- Carries one side of a server on three chassis studs and rolls out with it. Must lift off by hand.
- x from the front post, y from the centreline; length x 36 to 701.
- Studs: 10 heads, 6.5 necks, seated at x 71.5, 349, 592. The chassis is 1 off the face.
- 3 mm balls at y ±13.2, centred 3.46 below the face, stay in the rail.
- 3 mm rivets at x/y: stud clip 99.5 and 109.5/0; pawls 435.5 and 484.5/0; spring pins 448.5 and 471.5/4.2.
- 2.5 pegs of a rod holder: 279 and 323/−2.5; 290 and 312/1.5; 301/0.5.
- Release tab slides in two slots 18.5 × 4.2 at 132/±4.6.
- Support a 1.2 thick rod (y 6.3–10.6) near x 388.
- Coming home, push a latch blade at x 608–613 aside, from y −3.5 to −1.3.
- 26 N·m on edge; 200,000 a year.

The server has to hang on and come off by hand, so each stud gets a keyhole: 11.5 wide for the head, then a 7 slot running 10 rearward.

The section is a shallow channel rolled from 1.0 mm S355 strip and zinc plated. Its flanges curl into races of radius 1.52 that open outward, so the member leaves its balls behind. It is 24 high. Web and flanges give about 2,100 mm⁴, and 26 N·m makes about 150 MPa.

Rather than add brackets, I cut two tabs from the web. One is folded right under the rod and holds it up. The other is a lance set 20° askew, which wedges the latch blade aside as the member comes home.

The races' rear ends are swaged 0.4 inward over the last 6 mm, so they lead in between the balls when the server is put back.

CAD program (CadQuery, mm):

```python
"""Inner member. z runs from the back of the rail's outer member up to the chassis face, at 10.44."""

from math import copysign, cos, radians, sin
import cadquery as cq

T = 1
ROLL_BEND = 0.8
LANCE_R = 0.5
CRIMP = 0.6
RIVET_HOLE = 3.1
BALL_D, RACE_R, WRAP, LIP_WRAP = 3, 1.52, 30, 20
NOSE = ROLL_BEND + T
MIDDLE_Z = 1.5
SIN, COS = sin(radians(WRAP)), cos(radians(WRAP))
INNER_BALL_Y = 13.2
OUTER_BALL_Z = MIDDLE_Z + NOSE + (NOSE + RACE_R) * SIN
INNER_BALL_Z = OUTER_BALL_Z + (2 * RACE_R + T) * SIN
TOP = INNER_BALL_Z + (NOSE + RACE_R) * SIN + NOSE   # the chassis face
UNDER = TOP - T
LEAD_IN = (6, 0.4)
INNER_FRONT = 36
INNER_END = 701
KEYHOLES, KEY_D, KEY_W, KEY_RUN = (61.5, 339, 582), 11.5, 7, 10   # for the chassis maker's own studs
INNER_HOLES = {(104.5, -5.8): 3, (161, 0): 6, (460, 0): 4.5, (525, 0): 6, (644.5, 0): 6}
WINDOW, BRIDGE = (380, 395.5, -5, 3), (37.5, 43, -8.5, -6.3)
CLIP_RIVETS = [(99.5, 0), (109.5, 0)]
TAB_X = 132
TAB_SLOT = (18.5, 4.2)
TAB_SLOT_Y = 4.6
LANCE_AT, LANCE_L, LANCE_ANGLE = (608, -1.3), 10, 20
TRAP_X = 460
PAWL_OFF = 24.5
PIN_OFF = 11.5
PIN_Y = 4.2
HOLDER_X = 301
HOLDER_PEGS = [(-22, -2.5), (-11, 1.5), (0, 0.5), (11, 1.5), (22, -2.5)]
HOLDER_PEG_D = 2.5
GUIDE_X, GUIDE_ROOT, GUIDE_R, GUIDE_LEG = (385, 390.5), 5, 0.75, 3.5


def beside(at, heading, d):
    """The point at a distance d to the left of a heading."""
    return at[0] - d * sin(radians(heading)), at[1] + d * cos(radians(heading))


def strip(plane, t, path, start=(0, 0), heading=0):
    """Section of a bent strip along its middle line: in path a number is a flat, (angle, inside radius) a bend."""
    stops, middles = [(start, heading)], []
    for leg in path:
        at, heading = stops[-1]
        if isinstance(leg, tuple):
            angle, r = leg
            radius = copysign(r + t / 2, angle)
            centre = beside(at, heading, radius)
            half_way, heading = heading + angle / 2, heading + angle
            middles.append((beside(centre, half_way, -radius), half_way))
            stops.append((beside(centre, heading, -radius), heading))
        else:
            middles.append(None)
            stops.append((beside(at, heading - 90, leg), heading))

    # Out along the left side, across the end and back along the right side
    outline = plane.moveTo(*beside(*stops[0], t / 2))
    for d in (t / 2, -t / 2):
        for middle, stop in zip(middles, stops[1:]):
            if middle:
                outline = outline.threePointArc(beside(*middle, d), beside(*stop, d))
            else:
                outline = outline.lineTo(*beside(*stop, d))
        if d > 0:
            outline = outline.lineTo(*beside(*stops[-1], -d))
            stops, middles = stops[::-1], middles[::-1]
    return outline.close()


def channel(t, path, z, x0, x1):
    """A symmetric section from x0 to x1: path is one half, and z the underside of its web."""
    half = strip(cq.Workplane("YZ", origin=(x0, 0, 0)), t, path, (0, z + t / 2)).extrude(x1 - x0)
    return half.mirror("XZ", union=True)


def patch(x0, x1, y0, y1):
    """A rectangle between its edges, as thick as the web."""
    centre = ((x0 + x1) / 2, (y0 + y1) / 2, UNDER)
    return cq.Workplane("XY", origin=centre).rect(abs(x1 - x0), abs(y1 - y0)).extrude(T)


def rounds(points, d):
    return cq.Workplane("XY", origin=(0, 0, UNDER)).pushPoints(points).circle(d / 2).extrude(T)


def lance(sheet, root, t, width, angle, leg, r=LANCE_R):
    """The sheet with a tab cut free along -y of the root location, and bent at that location's origin."""
    length = radians(abs(angle)) * (r + t / 2) + leg
    blank = cq.Workplane("YZ").center(-length, 0).rect(length, t, centered=False).extrude(width)
    tab = strip(cq.Workplane("YZ"), t, [(angle, r), leg], (0, t / 2), 180).extrude(width)
    return sheet.cut(cq.Workplane(obj=blank.val().moved(root))).union(cq.Workplane(obj=tab.val().moved(root)))


def half_shear(part, region, shift):
    """The part with the metal in a region pushed aside, as a staking punch leaves it."""
    return part.cut(region).union(part.intersect(region).translate(shift))


def make_inner_member(staked=True):
    path = [INNER_BALL_Y - (NOSE + RACE_R) * COS, (-90 - WRAP, ROLL_BEND), (WRAP + LIP_WRAP, RACE_R), 1.05]
    member = channel(T, path, UNDER, INNER_FRONT, INNER_END)

    guide_tip = GUIDE_ROOT - radians(180) * (GUIDE_R + T / 2) - GUIDE_LEG
    window = patch(*WINDOW).edges("|Z").fillet(1).cut(patch(*GUIDE_X, GUIDE_ROOT, guide_tip))
    member = member.cut(window)

    key_slot = (
        cq.Workplane("XY", origin=(KEY_RUN / 2, 0, UNDER))
        .slot2D(KEY_RUN + KEY_W, KEY_W)
        .extrude(T)
    )
    keyhole = rounds([(0, 0)], KEY_D).union(key_slot).edges("|Z").edges("<X").fillet(3)
    for x in KEYHOLES:
        member = member.cut(keyhole.translate((x, 0, 0)))

    for y in (-TAB_SLOT_Y, TAB_SLOT_Y):
        tab_slot = (
            cq.Workplane("XY", origin=(TAB_X, y, UNDER))
            .rect(*TAB_SLOT)
            .extrude(T)
            .edges("|Z")
            .fillet(1)
        )
        member = member.cut(tab_slot)

    for at, d in INNER_HOLES.items():
        member = member.cut(rounds([at], d))
    member = member.cut(rounds(CLIP_RIVETS + LOCK_RIVETS, RIVET_HOLE))
    member = member.cut(rounds([(HOLDER_X + x, y) for x, y in HOLDER_PEGS], HOLDER_PEG_D + 0.1))
    if not staked:
        return member

    # A slanted lance trips the middle latch, and the tab in the window is folded under the pull rod
    slant = (
        cq.Location((*LANCE_AT, UNDER))
        * cq.Location((0, 0, 0), (0, 0, 1), -LANCE_ANGLE)
        * cq.Location((-1.5, LANCE_R, 0))
    )
    guide = cq.Location((GUIDE_X[0], GUIDE_ROOT, UNDER))
    member = lance(member, slant, T, LANCE_L, 90, 1.5)
    member = lance(member, guide, T, GUIDE_X[1] - GUIDE_X[0], 180, GUIDE_LEG, GUIDE_R)

    long, deep = LEAD_IN
    for side in (-1, 1):    # the races' rear ends are swaged inward, which leads them in between the balls
        end = (
            cq.Workplane("XY", origin=(INNER_END, side * INNER_BALL_Y, INNER_BALL_Z - BALL_D / 2))
            .box(2 * long, 2 * BALL_D, 2 * BALL_D)
        )
        section = member.intersect(end).faces("<X").val()
        swaged = cq.Solid.extrudeLinear(section, cq.Vector(long, -side * deep, 0))
        member = member.cut(end).union(cq.Workplane(obj=swaged))

    x0, x1, y0, y1 = BRIDGE
    bridge = cq.Workplane("XY", origin=((x0 + x1) / 2, (y0 + y1) / 2, TOP)).box(x1 - x0, y1 - y0, 3 * T)
    return half_shear(member, bridge, (0, 0, -CRIMP))


LOCK_RIVETS = [(TRAP_X - PAWL_OFF, 0), (TRAP_X + PAWL_OFF, 0), (TRAP_X - PIN_OFF, PIN_Y), (TRAP_X + PIN_OFF, PIN_Y)]

result = make_inner_member()
```
